The back plate of an overhead gantry comes off so that a carriage can be rolled in. This piece sits in the end of each side channel and holds the plate's upper corner. Distances are from the channel's end face, from the inside of its web and from the underside of its top leg.

- Channel: folded from 5 mm steel, so its inside corners are round; the top leg reaches 105 mm in from the web.
- Back plate: 10 mm steel, lying on the end face, with 11 mm holes 25 and 75 mm from the web, 50 mm below the leg.
- Screws go in from behind; inside, a pulley blocks the way to them.
- A belt on its pulley turns 26 mm inside the end face.
- Pull: 2 kN, a quarter of one buffer's force. Other blocks beside the buffers take the rest.
- It must serve left and right.
- 50 pieces a year.

The 5 mm channel offers only its edge to the plate, and the pulley leaves no room to hold a nut inside. So I weld a threaded block into the channel's end, flush with its end face.

The belt limits the thickness to less than 26 mm. I take 15 mm flat bar in S235. That is one and a half diameters for M10, and it leaves 11 mm to the belt. A 25 mm screw through the 10 mm plate uses the full thread.

The block is 100 × 100 mm. It touches both web and top leg, so that it can be welded along two edges, and it ends 5 mm inside the leg's edge. Two screws share the 2 kN, which is little for M10.

The threads lie at mid-height, 25 mm to each side of the middle. That makes the block symmetrical, and one piece fits both channels. It is sawn, drilled, tapped and then painted with the gantry.

A fold in 5 mm steel has an inside radius of about 5 mm, which would hold a sharp corner some 1.5 mm off both web and leg, while the plate's 11 mm holes give M10 screws only 0.5 mm each way. So both upper corners have a 10 mm × 45° chamfer: one clears the fold of the left channel, the other that of the right.

CAD program (build123d, mm):

```python
"""End block. The channel's end face lies at x = 7.5, the inside of its web 50 from y = 0, and the underside of its top leg at z = 2805, measured from the floor."""

from build123d import *

def grid(firsts, seconds):
    return [(a, b) for a in firsts for b in seconds]


def about(middle, half):
    return (middle - half, middle + half)


def mid(span):
    return (span[0] + span[1]) / 2


def extent(span):
    return span[1] - span[0]


END_PLATE_T = 15
SIDE_WALL = 5
GANTRY_Y = 760
GANTRY_Z = (2380, 2810)
GANTRY_WEB = GANTRY_Y - SIDE_WALL
END_BLOCK_SCREWS = grid((680, 730), (2755,))
END_BLOCK_CHAMFER = 10  # clears the channel's fold, about 5 in radius inside
ALONG = {"X": (1, 0, 0), "Y": (0, 1, 0), "Z": (0, 0, 1)}
CENTRE = [(0, 0)]


def prism(sketch, axis, span, mode=Mode.ADD):
    """Extrudes a sketch along an axis. Its two coordinates are (y, z) for X, (x, z) for Y and (x, y) for Z."""
    start = {"X": Plane.YZ.offset(span[0]), "Y": Plane.XZ.offset(-span[0]), "Z": Plane.XY.offset(span[0])}[axis]
    extrude(start * sketch, amount=extent(span), dir=ALONG[axis], mode=mode)


def circles(d, spots=CENTRE, bore=0):
    with BuildSketch() as sketch:
        with Locations(*spots):
            Circle(d / 2)
            if bore:
                Circle(bore / 2, mode=Mode.SUBTRACT)
    return sketch.sketch


def rectangles(w, h, spots=CENTRE, r=0):
    with BuildSketch() as sketch:
        with Locations(*spots):
            RectangleRounded(w, h, r) if r else Rectangle(w, h)
    return sketch.sketch


def rectangle(first, second, r=0):
    return rectangles(extent(first), extent(second), [(mid(first), mid(second))], r)


def block(x, y, z, mode=Mode.ADD):
    prism(rectangle(x, y), "Z", z, mode)


def holes(axis, d, span, spots=CENTRE):
    prism(circles(d, spots), axis, span, Mode.SUBTRACT)


def moved(spots, centre):
    return [(a + centre[0], b + centre[1]) for a, b in spots]


middle = GANTRY_WEB - 50
with BuildPart() as seat:
    block(about(0, END_PLATE_T / 2), about(0, 50), (GANTRY_Z[1] - SIDE_WALL - 100, GANTRY_Z[1] - SIDE_WALL))
    chamfer(seat.edges().filter_by(Axis.X).group_by(Axis.Z)[-1], END_BLOCK_CHAMFER)  # both upper corners, for left and right
    holes("X", 10, about(0, END_PLATE_T), moved(END_BLOCK_SCREWS, (-middle, 0)))

result = seat.part
```
